The motor of a positioning slide has a rear shaft that turns a code disc in front of an optical sensor. Design the piece that holds the disc on the shaft.

The shaft is 5 mm across with a flat 0.5 mm deep, and stands 6 mm out of the motor's rear face, which is the datum. The disc is 25 mm across and 0.5 mm thick, with an 8 mm bore, and is read at 11 mm radius. Its face toward the motor must lie 6 mm from the datum, which puts the face that is read at 6.5 mm. The sensor's board is at 10 mm, and nothing but the disc may come near it.

Speed goes to 3,000 rpm; the only load is the disc's own 2 g. One turn moves the slide 6 mm, and the disc's eccentricity should cost less than 0.005 mm of that. A fitter must be able to set the piece along the shaft and lock it. We build 1,000 a year.

What matters here is that the disc runs true, so bore, spigot and disc seat are cut in one chucking. I turn the hub from 6061 bar.

The body is 12 mm across and 5 long. It stands 1 mm off the motor's face, which puts the disc's seat at 6 mm. The disc is glued to the shoulder round a 7.96 mm spigot. In an 8 mm bore it can sit 0.02 mm off centre; at 11 mm radius that is 0.0018 rad, or about 0.002 mm of slide travel. The set screw also pushes the hub to one side of the shaft, so I hold the bore to H7: on an h7 shaft that adds up to 0.012 mm. Together, 0.032 mm off centre would read 0.0028 mm too far on one side of the turn and as much too short on the other, so a move of half a turn could be 0.0056 mm out, over the 0.005. The disc is therefore glued on after the set screw is tight, and pushed away from the screw until its bore touches the spigot. The two offsets then oppose each other: no more than 0.02 mm is left, and half a turn is at most 0.0035 mm out.

The spigot is 0.5 mm high, flush with the disc, so nothing stands out toward the sensor. The 5 mm bore goes right through, with a small lead-in at the motor's end. One M3 set screw at mid-length bears on the shaft's flat. A 4 mm long screw ends flush with the hub's outside.

CAD program (CadQuery, mm):

```python
"""Encoder hub. z = 0 is its end toward the motor, 1 mm off the motor's rear face; z runs toward the sensor."""

import cadquery as cq

LEAD_IN = 0.3  # chamfer at the mouths of holes
PILOT_PLAY = 0.04  # comes off the spigot's diameter
SHAFT_D = 5
ENC_HUB_D = 12
ENC_HUB_L = 5
ENC_SPIGOT_D = 8
CODE_DISC_T = 0.5
ENC_HUB_TAP = 3

hub = (
    cq.Workplane("XY")
    .circle(ENC_HUB_D / 2)
    .extrude(ENC_HUB_L)
    .faces(">Z")
    .workplane()
    .circle(ENC_SPIGOT_D / 2 - PILOT_PLAY / 2)
    .extrude(CODE_DISC_T)
    .faces(">Z")
    .workplane()
    .hole(SHAFT_D)
    .faces("<Z")
    .edges(cq.selectors.RadiusNthSelector(0))
    .chamfer(LEAD_IN)
)

# the tapped hole with its lead-in, from the rim into the bore
tap = (
    cq.Workplane("XY", origin=(0, 0, ENC_HUB_L / 2))
    .polyline(
        [
            (0, ENC_HUB_D / 2),
            (ENC_HUB_TAP / 2 + LEAD_IN, ENC_HUB_D / 2),
            (ENC_HUB_TAP / 2, ENC_HUB_D / 2 - LEAD_IN),
            (ENC_HUB_TAP / 2, 1),
            (0, 1),
        ]
    )
    .close()
    .revolve(360, (0, 0), (0, 1))
)

result = hub.cut(tap)
```
